Two welded boxes, a hopper and the pedestal around it, touch at the front and leave a gap at the rear. The gap is 3 mm by design, and anything from 1 to 5 mm after welding. We need the piece that fills it, so that four M5 screws can clamp the two walls without bending them.

The screws cross the gap level, at 44 and 93 mm to each side of the centreline. They are already started when the fitter sees how wide the gap is, and he can reach it only from above. The pedestal's wall ends 14 mm above the screws. The hopper's wall narrows downward and is 114 mm to each side at 8 mm below them. The place is damp and sometimes salty. One per boat, 50 boats a year.

The gap is known only when the screws are in, so the shim has to drop over them. It is a flat strip, 210 x 22 mm, with four slots open at the bottom. They are 6.6 mm wide for M5 screws, which leaves 0.8 mm a side for screws that sit slightly off.

The slots end level with the screws, so the strip hangs on them. Nearly 11 mm of metal above joins it into one piece. It is drawn flush with the top of the pedestal's wall, and hangs 0.8 mm lower once it rests on the screws. At 105 mm to each side it stays within the hopper's narrowing wall.

One outline, laser-cut from 5052 sheet, serves every thickness from 1 to 5 mm; the nominal one is 3. The fitter picks from a small stock and files nothing. The strips are tumbled, so that no burr holds the walls apart, and anodised.

The model, in build123d:

```python
"""Waist shim. Drops over the four started screws, between hopper and pedestal. It is picked from 1 to 5 thick, to fill the gap.
Drawn lying flat: y is the height above the deck of the boat's floats, with the screws at 317, and the thickness runs along z."""

from build123d import *

CLEAR = {3: 3.4, 4: 4.5, 5: 5.5, 6: 6.6, 8: 9}
WELD_ROOM = 3  # the gap by design, and so the nominal thickness
PEDESTAL_TOP = 331
WAIST_SCREWS, WAIST_SCREW_Z = (-93, -44, 44, 93), 317
SHIM_X, SHIM_H = 105, 22

with BuildPart() as part:
    with BuildSketch():
        with Locations((0, PEDESTAL_TOP - SHIM_H / 2)):
            RectangleRounded(2 * SHIM_X, SHIM_H, 2)
        with Locations(*((x, WAIST_SCREW_Z - SHIM_H / 2) for x in WAIST_SCREWS)):
            SlotCenterToCenter(SHIM_H, CLEAR[6], rotation=90, mode=Mode.SUBTRACT)
    extrude(amount=WELD_ROOM)

result = part.part
```
